The top of a small robot gripper needs a cover that encloses its controller and carries the cable's M8 × 0.5 threaded receptacle. With heights from the housing top, 26.5 × 18 mm, and x, y from its centre, the parts inside are the motor's end, 16 mm across and 1.4 high; two posts of 4.2 mm at (−9.8, 5.8) and (9.8, −5.8); a board 23 × 15 mm at 4.6; and leads up to 10.8. Two M2.5 × 35 screws with 4.5 mm heads, at (−10.5, −6.3) and (10.5, 6.3), clamp the housings through it, their heads seated at height 9. The receptacle points along +x at y −2.6, height 6, and its thread enters by 3.7 mm; an adapter plate at y = 9 must stay clear. Dry room, 500 a year.

At this volume a milled 6061-T6 cap needs no tooling, and it gives the receptacle a metal thread. It is hollowed from below, notched from above and anodised black.

- **Height:** 12 mm, with a 1 mm roof that just clears the leads.
- **Nose:** it overhangs the housing by 5.1 mm, so the receptacle's thread lies outside the board's room. At least 2 mm of metal surrounds the thread. The nose stops short of the rear screw's notch.
- **Notches:** 3 mm deep at two corners, they sink the 2.5 mm screw heads below the top. The heads bear on solid bosses, and 1 mm of floor remains where a notch reaches past its boss. Above 8 mm the inside steps back to keep 1 mm of wall round the notches.
- **Inside:** a 16.4 mm recess, 2 mm high, clears the motor. Two room corners of 2.2 mm radius fit round the posts, which thereby locate the cap. Its mouth is chamfered to find them.

The part in build123d (millimetres):

```python
"""Cap."""

from typing import NamedTuple
from build123d import *

PITCH = {1.6: 0.35, 2: 0.4, 2.5: 0.45, 3: 0.5, 4: 0.7}
CLEARANCE = {1.6: 1.8, 2: 2.2, 2.5: 2.7}  # ISO 273 fine, but medium for M1.6
HOLE_EDGE = 0.15
BODY_W, BODY_D, BODY_EDGE = 26.5, 18, 0.3
CAP_H = 12


class Tapped(NamedTuple):
    d: float
    thread: float
    drill: float

    @property
    def core(self):
        return round(self.d - PITCH[self.d], 2)


ROOM_W, ROOM_D, ROOM_R, BOSS_R = 24, 16, 2.2, 2.3  # the room that runs up through the stack
CAP_SCREWS = [(-10.5, -6.3), (10.5, 6.3)]
CAP_HOLE = Tapped(2.5, 5.9, 6.6)
MOTOR_WAY = 16.4
CAP_W, CAP_EDGE, NOTCH_R, NOTCH_DEPTH, NOTCH_BLEND = 31.6, 0.4, 2.75, 3, 1.5
CAP_END = CAP_W - BODY_W / 2
CAP_ROOM_H, CAP_ROOF, CAP_LOFT_BOSS_R, CAP_MOUTH, MOTOR_WAY_H = 8, 1, 3.75, 0.4, 2
PORT_Y = -2.6
PORT_Z = 6
PORT_D = 8


def end_face(x):
    """A plane that looks outward at either end; at +x its coordinates are y and z, at -x they are -y and z."""
    side = 1 if x > 0 else -1
    return Plane((x, 0, 0), x_dir=(0, side, 0), z_dir=(side, 0, 0))


def room_outline(inset=0, boss_r=BOSS_R):
    """The inside of the stack, which passes round the two cap screws."""
    reach = BODY_D / 2
    with BuildSketch() as outline:
        Rectangle(ROOM_W - 2 * inset, ROOM_D - 2 * inset)
        for side, (x, y) in zip((-1, 1), CAP_SCREWS):
            with Locations((x + side * reach, y + side * reach)):
                across = 2 * (reach + boss_r + inset)
                RectangleRounded(across, across, ROOM_R / 2 + inset, mode=Mode.SUBTRACT)
        on_rim = lambda v: abs(v.X) > ROOM_W / 2 - inset - 0.01 or abs(v.Y) > ROOM_D / 2 - inset - 0.01
        fillet(outline.vertices().filter_by(on_rim), ROOM_R - inset)
    return outline.sketch


def cap_outline():
    """The body's section, with a nose for the receptacle that is as wide as the rear notch leaves."""
    x, y, nose = BODY_W / 2, BODY_D / 2, CAP_SCREWS[1][1] - NOTCH_R
    with BuildSketch() as outline:
        Polygon((-x, -y), (CAP_END, -y), (CAP_END, nose), (x, nose), (x, y), (-x, y), align=None)
        chamfer(outline.vertices().sort_by_distance((x, nose))[1:], BODY_EDGE)
        fillet(outline.vertices().sort_by_distance((x, nose))[0], NOTCH_R)
    return outline.sketch


def cap_crown():
    """The cap's top, notched at two corners for the screw heads."""
    x, y = BODY_W / 2, BODY_D / 2
    notch_x, notch_y = (v - NOTCH_R for v in CAP_SCREWS[1])
    with BuildSketch() as crown:
        Polygon((-x, -notch_y), (-notch_x, -notch_y), (-notch_x, -y), (CAP_END, -y),
                (CAP_END, notch_y), (notch_x, notch_y), (notch_x, y), (-x, y), align=None)
        corners = lambda *points: [crown.vertices().sort_by_distance(point)[0] for point in points]
        fillet(corners((-notch_x, -notch_y), (notch_x, notch_y)), NOTCH_R)
        fillet(corners((-x, -notch_y), (-notch_x, -y), (notch_x, y)), NOTCH_BLEND)
        chamfer(corners((CAP_END, -y), (CAP_END, notch_y), (-x, y)), BODY_EDGE)
    return crown.sketch


with BuildPart() as cap:
    extrude(cap_outline(), CAP_H - NOTCH_DEPTH)
    extrude(Plane.XY.offset(CAP_H - NOTCH_DEPTH) * cap_crown(), NOTCH_DEPTH)
    chamfer(cap.edges().group_by(Axis.Z)[-1], CAP_EDGE)
    # Room for the motor's end and the main board, and above it for the leads
    extrude(room_outline(), CAP_ROOM_H, mode=Mode.SUBTRACT)
    chamfer(cap.faces().sort_by(Axis.Z)[0].inner_wires()[0].edges(), CAP_MOUTH)
    with BuildSketch():
        Circle(MOTOR_WAY / 2)
    extrude(amount=MOTOR_WAY_H, mode=Mode.SUBTRACT)
    extrude(room_outline(boss_r=CAP_LOFT_BOSS_R), CAP_H - CAP_ROOF, mode=Mode.SUBTRACT)
    with Locations(CAP_SCREWS):
        Hole(CLEARANCE[CAP_HOLE.d] / 2)
    with Locations(end_face(CAP_END)):
        with Locations((PORT_Y, PORT_Z)):
            CounterSinkHole(PORT_D / 2, PORT_D / 2 + HOLE_EDGE, CAP_END - ROOM_W / 2 + ROOM_R, 90)

result = cap.part
```
